The 3 mm deck of a compressor's base tray spans 1,000 mm from front to rear and needs members beneath it that keep it from sagging, 1,200 a year at four per machine. Measured from the floor and the walls' outer faces, each member rests on lips that reach 35 mm in from the front and rear walls with their tops at 3 mm, meets the deck's underside at 92 mm, and has to clear wall bends that end 6 mm in; it enters from below, between the lips. Beside three of the four, forks pass through openings from 11 to 69 mm high that start 5 mm from the member's back, and the heaviest load is a motor mount of about 1.3 kN (estimate), 455 mm from the front and 28 mm behind that back.

A mount of 1.3 kN near the middle of a 3 mm deck calls for a beam from lip to lip. I fold it as a channel from 3 mm S235, laser-cut, and weld it in before the tray is powder-coated.

It is 89 mm high, which fills the space between lips and deck, so the deck bears on it directly. If one channel took the whole mount, the moment would be 1,300 x 930 / 4 = 302 N m; with a section modulus of about 12,700 mm³ that is 24 MPa.

The flanges are 40 mm wide and lie above and below the forks' opening, so only the 3 mm web stands beside it, with 2 mm to spare. At 984 mm long, the channel ends 2 mm short of the wall bends and has 27 mm of seat on each lip. Turned by 22.5° it measures 924 mm from front to rear, and so passes between the lips, which are 930 mm apart.

CAD program (FreeCAD, mm):

```python
"""Cross channel. y points up from the lips' tops, 3 mm above the floor; z = 0 is midway between the front and rear walls."""

import FreeCAD as App
import Part
from FreeCAD import Vector

DECK = 95
BASE_T = 3
CHANNEL_W, CHANNEL_L = 40, 984


def rounded_block(x, y, width, height, length, radius):
    """A block along z, centred on z = 0, with its two long edges at the low x side rounded."""
    block = Part.makeBox(width, height, length, Vector(x, y, -length / 2))
    edges = [e for e in block.Edges
             if abs(e.CenterOfMass.x - x) < 1e-6 and abs(e.CenterOfMass.z) < 1e-6]
    return block.makeFillet(radius, edges)


def channel(height, flange, t, length):
    """A channel along z: the back of its web lies on x = 0, from y = 0 to height."""
    # the inside radius is one thickness
    outside = rounded_block(0, 0, flange, height, length, 2 * t)
    inside = rounded_block(t, t, flange, height - 2 * t, length, t)
    return outside.cut(inside)


result = channel(DECK - 2 * BASE_T, CHANNEL_W, BASE_T, CHANNEL_L)
Part.show(result)
```
